- Base plate of a benchtop laboratory robot; everything stands on it. 60 a year, 8 kg at most, spills likely.
- Room inside the housing: 796 x 596 mm. Datum: centre of the top face, x right, y back.
- Feet below: M12 studs at (±355, ±245).
- Robot column on top: M6 bolts at (±42, 153) and (±48, 205), 6 mm dowels at (±50, 175). It tips with up to 18 N m to the front and 11 N m to either side.
- Square tubes on top, M4: x ±100 and ±300 on y -264, 102 and 282.2; y ±90 and ±270 on x ±381.5.
- Deck, M5: x 0 and ±240 on y -256 and 94.
- Equipment, M4: x 140, 230, 320 on y 209; x -140, -230, -320 on y 229; (-286, -179), (-286, 29), (243.5, -289), (283.5, -289); earth at (305, 240).

The plate has to give threads to 37 screws and hold a tipping column, within 8 kg. I take 6.35 mm 6061 plate, 794 x 594 mm, which leaves 1 mm to the housing all round. It weighs about 7 kg; steel of that size would be 20. An M4 thread gets nine turns in it, where 3 mm sheet would give four.

It is laser-cut, then drilled, reamed and tapped in a jig, because the holes matter more than the outline. The column's bolts see a load that changes sides as the arm swings, so they pull on steel M6 nuts pressed into 8.7 mm holes from below, not on aluminium threads. The dowel holes are 0.02 mm under size to grip their pins. The feet's studs pass through 13 mm holes.

Three windows of 130 x 160 mm, in front of the column where no screw falls, take out 1 kg.

The model, in CadQuery:

```python
"""Chassis. z = 0 is its underside; the brief's datum, the top face, is at z = 6.35."""

import cadquery as cq

COLUMN_NUT_HOLE = 8.7
PRESS = 0.02
WIDTH = 800
DEPTH = 600
SHEET = 1.9
CHASSIS_T = 6.35
CHASSIS_GAP = 3
BEAM = 31.75
REAR_Y = DEPTH / 2 - SHEET
FOOT_X, FOOT_Y, FOOT_STUD = 355, 245, 12
SIDE_BEAM_X = 381.5
CROSS_BEAM_YS = (-264, 102, REAR_Y - BEAM / 2)
CROSS_BEAM_HOLES = (-300, -100, 100, 300)
SIDE_BEAM_HOLES = (-270, -90, 90, 270)
TRAY_SCREW_XS, TRAY_SCREW_OFFSET = (-240, 0, 240), 8
AIR_SENSOR_X = 263.5
AIR_SENSOR_Y = -289
AIR_SENSOR_PITCH = 40
ROW_Y = -75
RACKS = ((-176, 3), (-4.5, 4), (199.5, 4))  # centre, columns
WELL_X = -290
MANIFOLD_SCREW = (4, 104)
COLUMN_Y = 183
COLUMN_BOLTS, COLUMN_DOWELS = ((-42, -30), (42, -30), (-48, 22), (48, 22)), ((-50, -8), (50, -8))
BULKHEAD_SCREW_XS = (-90, 0, 90)
BULKHEAD_SCREW_Y = 44
BULKHEAD_X, ELECTRIC_Y, PUMP_Y = 230, 165, 185
CHASSIS_EARTH = (305, 240)
CHASSIS_WINDOW = (130, 160)


def corners(width, height, x=0, y=0):
    return [(x + i * width / 2, y + j * height / 2) for i in (-1, 1) for j in (-1, 1)]


def both(x, y):
    return [(x, -y), (x, y)]


def shifted(spots, x=0, y=0):
    return [(u + x, v + y) for u, v in spots]


FEET = corners(2 * FOOT_X, 2 * FOOT_Y)
BEAM_SCREWS = [(x, y) for y in CROSS_BEAM_YS for x in CROSS_BEAM_HOLES] + [(side * SIDE_BEAM_X, y) for side in (-1, 1) for y in SIDE_BEAM_HOLES]
TRAY_SCREWS = [(x, y) for x in TRAY_SCREW_XS for y in (CROSS_BEAM_YS[0] + TRAY_SCREW_OFFSET, CROSS_BEAM_YS[1] - TRAY_SCREW_OFFSET)]
BULKHEAD_SCREWS = [(x0 + x, y0 + BULKHEAD_SCREW_Y) for x0, y0 in ((BULKHEAD_X, ELECTRIC_Y), (-BULKHEAD_X, PUMP_Y)) for x in BULKHEAD_SCREW_XS]
AIR_SENSOR_SCREWS = [(AIR_SENSOR_X + side * AIR_SENSOR_PITCH / 2, AIR_SENSOR_Y) for side in (-1, 1)]
MANIFOLD_SCREWS = both(*MANIFOLD_SCREW)


windows = (
    cq.Workplane("XY")
    .pushPoints([(x, ROW_Y) for x, _ in RACKS])
    .box(*CHASSIS_WINDOW, CHASSIS_T, centered=(True, True, False))
    .edges("|Z")
    .fillet(15)
)

chassis = (
    cq.Workplane("XY")
    .box(WIDTH - 2 * CHASSIS_GAP, DEPTH - 2 * CHASSIS_GAP, CHASSIS_T, centered=(True, True, False))
    .edges("|Z")
    .fillet(3)
    .cut(windows)
    .faces(">Z")
    .workplane(origin=(0, 0, CHASSIS_T))
    .pushPoints(FEET)
    .hole(FOOT_STUD + 1)
    .pushPoints(TRAY_SCREWS)
    .hole(5)
    .pushPoints(BEAM_SCREWS + shifted(MANIFOLD_SCREWS, WELL_X, ROW_Y) + BULKHEAD_SCREWS + AIR_SENSOR_SCREWS + [CHASSIS_EARTH])
    .hole(4)
    .pushPoints(shifted(COLUMN_BOLTS, y=COLUMN_Y))
    .hole(COLUMN_NUT_HOLE)
    .pushPoints(shifted(COLUMN_DOWELS, y=COLUMN_Y))
    .hole(6 - PRESS)
)

result = chassis
```
